- Job: the backbone of an air-operated mesh stretcher. It carries a cylinder, guides a sliding carriage and holds a stop for the frame.
- Datum: x forward from the outer face of the 2 mm rear plate, z up from the channel's top face. The plate closes the channel's rear end, which lies at x = 2.
- A 5 mm thick lug with a 50 mm wide tab locates at x = 191 to 196.
- Two carriage bushes, 8.4 mm in diameter, pass through on the centreline. Their centres sweep x = 289.5 to 429.5. Pads 58 mm wide slide on the top and underside there; the bushes allow for a 2 mm wall.
- A 6 mm stop plate crosses at x = 469, leaning 9° forward. It needs seats 5.5 mm below the top.
- A 20 mm round boss enters at x = 487.5, also leaning 9°.
- Load: 1,000 N rearward at the stop, 78 mm above the top face, balanced by the cylinder.
- All fixed neighbours are welded on.
- 1,500 a year, dry workshop.

A folded channel gives a flat track above and below and keeps the lower pad between its flanges. It is 2 mm S355, laser-cut and bent on a press brake, then powder-coated with the welded base.

The channel is 75 mm wide. With 3 mm inside radii, 65 mm stays flat underneath for the 58 mm pads. The flanges deepen from 35 mm at the rear to 45 mm at the nose, where the stop's moment enters. Near the stop the section has about 60,000 mm⁴, so 1,000 N × 91 mm gives 46 MPa at the flange edge.

The 9 mm slot runs from x = 277 to 456 and clears the bushes by 8 mm or more at both ends. The lug's opening has 0.25 mm of play. The notches for the stop are 7.5 mm long, because the leaning 6 mm plate takes up 7 mm; a 4 mm bridge of web remains between them. The boss hole is 20.9 mm, for the same lean.

The part in CadQuery (millimetres):

```python
"""Beam."""

import cadquery as cq

BEAM_L, BEAM_W, BEAM_REAR_H, BEAM_NOSE_H = 505, 75, 35, 45
BEAM_T, BEAM_R = 2, 3  # sheet of beam and rear plate
SLOT_W, SLOT_TO = 9, 456
SLOT_FROM = 277
LUG_T = 5
LUG_TAB_W = 50
TAB_PLAY = 0.25
STOP_X = 469
STOP_NOTCH_W = 7.5
STOP_NOTCH_H = 5.5
BRIDGE_W = 4
BOSS_X = 487.5
BOSS_HOLE = 20.9
STROKE = 80
CYL_L = 106 + STROKE
REAR_GAP = 3
CYL_REAR = BEAM_T + REAR_GAP
CYL_FRONT = CYL_REAR + CYL_L

inside = (
    cq.Workplane("XY")
    .box(BEAM_L, BEAM_W - 2 * BEAM_T, BEAM_NOSE_H, centered=(False, True, False))
    .translate((0, 0, -BEAM_T - BEAM_NOSE_H))
    .edges("|X and >Z")
    .fillet(BEAM_R)
)

openings = (
    cq.Workplane("XY")
    .moveTo((SLOT_FROM + SLOT_TO) / 2, 0)
    .slot2D(SLOT_TO - SLOT_FROM, SLOT_W)
    .moveTo(BOSS_X, 0)
    .circle(BOSS_HOLE / 2)
    .moveTo(CYL_FRONT + LUG_T / 2, 0)
    .rect(LUG_T + TAB_PLAY, LUG_TAB_W + TAB_PLAY)
    .extrude(-BEAM_T)
)

notches = (
    cq.Workplane("XY", origin=(STOP_X, 0, 0))
    .rarray(1, BEAM_W + BRIDGE_W, 1, 2)
    .rect(STOP_NOTCH_W, BEAM_W)
    .extrude(-STOP_NOTCH_H)
)

beam = (
    cq.Workplane("XZ")
    .polyline([(BEAM_T, 0), (BEAM_L, 0), (BEAM_L, -BEAM_NOSE_H), (BEAM_T, -BEAM_REAR_H)])
    .close()
    .extrude(BEAM_W / 2, both=True)
    .edges("|X and >Z")
    .fillet(BEAM_R + BEAM_T)
    .cut(inside)
    .cut(openings)
    .cut(notches)
)

result = beam
```
